When a delivery robot backs into its charging station, a plastic block with two contacts meets the station. This bracket holds the block under the robot's base plate, and also holds up the rear of the lower cover.

Datum: the base plate's underside and the vertical plane of the block's back face, on the robot's centre line.

- Base plate: two M4 threads at ±30 mm, 16 mm in front of that plane. They are reached from below.
- Block: 84 wide, 38 high, centred 26 mm below the plate. Two M4 screws at ±34 mm come from behind the robot.
- Terminals and screw heads stand out of the block's back, within 36 × 29 mm round its centre. Their wires run off to one side, at least 2.5 mm in front of the plane.
- Cover floor: its inside lies 55 mm below the plate. One M4 screw comes up from below, 16 mm in front of the plane.
- Docking push: up to 180 N forward on the block.
- Mop splashes. 300 a year.

Three faces are asked for: one against the plate, one behind the block and one on the cover's floor. A single strip of 2 mm steel, laser cut and bent twice, gives all three. Powder coat keeps off mop water.

The push of 180 N acts 26 mm below the plate and gives 4.7 N m. At the upper bend the full width of 84 has 56 mm³, so the stress is 84 MPa, which DC01 takes. The upright is as wide as the block and backs it at both screws.

A window of 46 × 34 clears the terminals. It leaves 19 mm of the upright on each side, and the block, on its one row of screws, is not counted on to stiffen them. At the window's upper edge the push has a lever of 17 mm and gives 3.1 N m on 25 mm³. That is up to 121 MPa, more than at the bend, but DC01 yields at no less than about 140 MPa and still takes it.

The lower tab is just 24 wide, so a driver passes it on both sides to reach the screws at ±30. The wide upright ends 50 mm down, before the tab's bend begins, so the bend does not tear.

Screws for block and cover come from outside, where no hand can hold a nut. Three 5.4 mm holes take self-clinching M4 nuts.

The model, in FreeCAD:

```python
"""Dock bracket. It hangs under the base plate, so z points down, and y to the robot's front; its tab carries the rear of the lower cover."""

import FreeCAD as App
import Part
from FreeCAD import Vector
import math

CLEAR = {3: 3.4, 4: 4.5, 5: 5.5, 6: 6.6, 10: 10.5}  # clearance holes
CLINCH_HOLE = 5.4
SHEET = 2  # bent at an inner radius of one thickness


def mirrored(*points):
    return [(s * x, y) for x, y in points for s in (1, -1)]


CASTOR_H = 86
BOTTOM_Z = CASTOR_H
SKIRT_LIFT = 55
SKIRT_REAR_SCREW = (0, 199)
DOCK_Z = 60
DOCK_BLOCK = (84, 38, 16)
DOCK_BACK = 215
DOCK_SCREWS = 68
DOCK_FOOT, DOCK_TAB_W, DOCK_BRACKET_SCREWS, DOCK_WINDOW = 26, 24, mirrored((30, 199)), (46, 34)


def facing(azimuth, r=0, z=0):
    """A place on an upright face: at azimuth 0 its z points to -y, out of the robot's rear, and its y along +z, which is down here."""
    turn = App.Placement(Vector(0, 0, 0), App.Rotation(Vector(0, 0, 1), azimuth))
    return turn * App.Placement(Vector(0, -r, z), App.Rotation(Vector(1, 0, 0), 90))


def folded(width, start, corner, end, t=SHEET, inner=1):
    """A sheet with one square bend, from the (y, z) corners of its middle line; the inner radius is in thicknesses."""
    start, corner, end = [Vector(-width / 2, y, z) for y, z in (start, corner, end)]
    u = start - corner
    u.normalize()
    v = end - corner
    v.normalize()
    centre = corner + (u + v) * ((inner + 0.5) * t)
    diagonal = (u + v) * (1 / math.sqrt(2))
    r_in, r_out = inner * t, (inner + 1) * t

    a, b = start - v * (t / 2), centre - v * r_out
    c, d = centre - u * r_out, end - u * (t / 2)
    e, f = end + u * (t / 2), centre - u * r_in
    g, h = centre - v * r_in, start + v * (t / 2)
    section = Part.Wire([
        Part.LineSegment(a, b).toShape(),
        Part.Arc(b, centre - diagonal * r_out, c).toShape(),
        Part.LineSegment(c, d).toShape(),
        Part.LineSegment(d, e).toShape(),
        Part.LineSegment(e, f).toShape(),
        Part.Arc(f, centre - diagonal * r_in, g).toShape(),
        Part.LineSegment(g, h).toShape(),
        Part.LineSegment(h, a).toShape(),
    ])
    return Part.Face(section).extrude(Vector(width, 0, 0))


def angle_bracket(width, height, foot, foot_holes):
    """An upright with its outer face, which backs the block, on y = 0 and a foot on z = 0 that reaches to y = foot."""
    bracket = folded(width, (foot, SHEET / 2), (SHEET / 2, SHEET / 2), (SHEET / 2, height))
    corners = []
    for edge in bracket.Edges:
        p = edge.CenterOfMass
        if abs(abs(p.x) - width / 2) < 1e-4 and (abs(p.z - height) < 1e-4 or abs(p.y - foot) < 1e-4):
            corners.append(edge)
    bracket = bracket.makeFillet(3, corners)
    for x, y in foot_holes:
        bracket = bracket.cut(Part.makeCylinder(CLEAR[4] / 2, 3 * SHEET, Vector(x, y, -SHEET)))
    return bracket


far = SKIRT_LIFT - SHEET / 2
bracket = angle_bracket(DOCK_BLOCK[0], SKIRT_LIFT - 2.5 * SHEET, DOCK_FOOT, [(x, DOCK_BACK - y) for x, y in DOCK_BRACKET_SCREWS])
tab = folded(DOCK_TAB_W, (SHEET / 2, far - 10), (SHEET / 2, far), (DOCK_FOOT, far))
bracket = bracket.fuse(tab).removeSplitter()
bracket = bracket.cut(Part.makeCylinder(CLINCH_HOLE / 2, 2 * SHEET, Vector(0, DOCK_BACK - SKIRT_REAR_SCREW[1], far - SHEET)))

window = Part.makeBox(DOCK_WINDOW[0], DOCK_WINDOW[1], SHEET, Vector(-DOCK_WINDOW[0] / 2, -DOCK_WINDOW[1] / 2, -SHEET))
window = window.makeFillet(3, [e for e in window.Edges if e.BoundBox.ZLength > SHEET / 2])
openings = [window]
for x in (-DOCK_SCREWS / 2, DOCK_SCREWS / 2):
    openings.append(Part.makeCylinder(CLINCH_HOLE / 2, SHEET, Vector(x, 0, -SHEET)))
place = facing(0, 0, BOTTOM_Z - DOCK_Z).toMatrix()
for opening in openings:
    bracket = bracket.cut(opening.transformed(place))

result = bracket.removeSplitter()
Part.show(result)
```
